- Joins a removable front frame with castors to the main frame of a load platform, one on each side.
- Datum: the seam where the two frames' rails meet end to end.
- Rails: steel hollow section 30 x 30 x 2, so 26 x 26 inside. Holes for M6 lie in the outer walls, at mid-height, 25 and 60 from the seam on both sides.
- Both frames are weldments. Their rails may be a millimetre or two out of line sideways, but must line up in height.
- On level floors the castors push up with about 1,100 N per rail, as far as 170 ahead of the seam.
- The front frame slides on last, by hand, with the main frame already on the machine.
- 1,200 a year, in wet and dirt.

The joint has to be tight in height and loose in width, so the bar isn't square. At 25.6 high it has 0.4 of play in the rail; at 23 wide it has 3, which takes up the weldments' difference. The M6 screws pull it against the outer walls once both frames are together. Welded hollow section has a bead inside, often 0.5 or more high, and in a top or bottom wall that would stop the bar. The rails' designer is therefore asked to keep the bead in their inner side walls: half of the rails are drilled with it on the left, half with it on the right. There the 3 of play clears it, and even a bead 1 high leaves 2 for the weldments.

That odd section is cheap as an aluminium extrusion, sawn to 160: 80 in each rail. The moment at the seam is 1,100 x 170 = 187 N m, and 23 x 25.6²/6 = 2,510 mm³ gives 74 MPa, well within 6063-T6.

Four M6 threads, 14 deep, are tapped in one side at ±25 and ±60. They lie at mid-height, where bending is least. Both ends are bevelled by 2 over 4 mm on the narrow dimension, so the front frame finds its way on sideways. In height, where there is only 0.4 of play, square sawn edges would catch on the rails once these are more than 0.2 off centre. So the top and bottom edges of both ends are bevelled too, by 1 over 4 mm: the tip is 23.6 high, and enters the 26 of the rail from up to 1.2 off centre. The bar is anodised.

CAD program (CadQuery, mm):

```python
"""Splice. z runs along the rails, with the seam at z = 0; the height lies along y, and +x faces the rails' outer walls."""

import cadquery as cq

SPLICE, SPLICE_L, SPLICE_SCREWS, SPLICE_LEAD = (23, 25.6), 160, (25, 60), (2, 1, 4)  # narrow, for the two frames' widths differ; its ends are bevelled: how deep at the sides, how deep above and below, how long
PITCH = {3: 0.5, 4: 0.7, 5: 0.8, 6: 1, 8: 1.25, 10: 1.5, 12: 1}  # M12 is fine
SIDES = (1, -1)


def turned(*profile):
    """A round body about z from its half section, (radius, z) by (radius, z)."""
    return cq.Workplane("XZ").polyline(profile).close().revolve(360, (0, 0), (0, 1))


def tap(d, depth, places):
    """Blind threads, with the core hole three pitches deeper."""
    core, floor = (d - PITCH[d]) / 2, depth + 3 * PITCH[d]
    cutter = turned((0, 0), (0, -floor - 0.6 * core), (core, -floor), (core, -depth), (d / 2, -depth), (d / 2, 0))
    return places.eachpoint(cutter.val(), useLocalCoordinates=True)


(side, top, long), half, end = SPLICE_LEAD, SPLICE[0] / 2, SPLICE_L / 2
bar = cq.Workplane("XY").box(*SPLICE, SPLICE_L).edges("|Z").fillet(2)
for plane, reach, deep in (("YZ", SPLICE[1] / 2, top), ("XZ", half, side)):
    bevels = cq.Workplane(plane)
    for s in SIDES:
        for t in SIDES:
            bevels = bevels.polyline(
                [(s * reach, t * (end - long)), (s * reach, t * end), (s * (reach - deep), t * end)]
            ).close()
    bar = bar.cut(bevels.extrude(SPLICE[1], both=True))

screws = cq.Workplane("YZ", origin=(half, 0, 0)).pushPoints([(0, s * z) for s in SIDES for z in SPLICE_SCREWS])
bar = bar.cut(tap(6, 14, screws))

result = bar
```
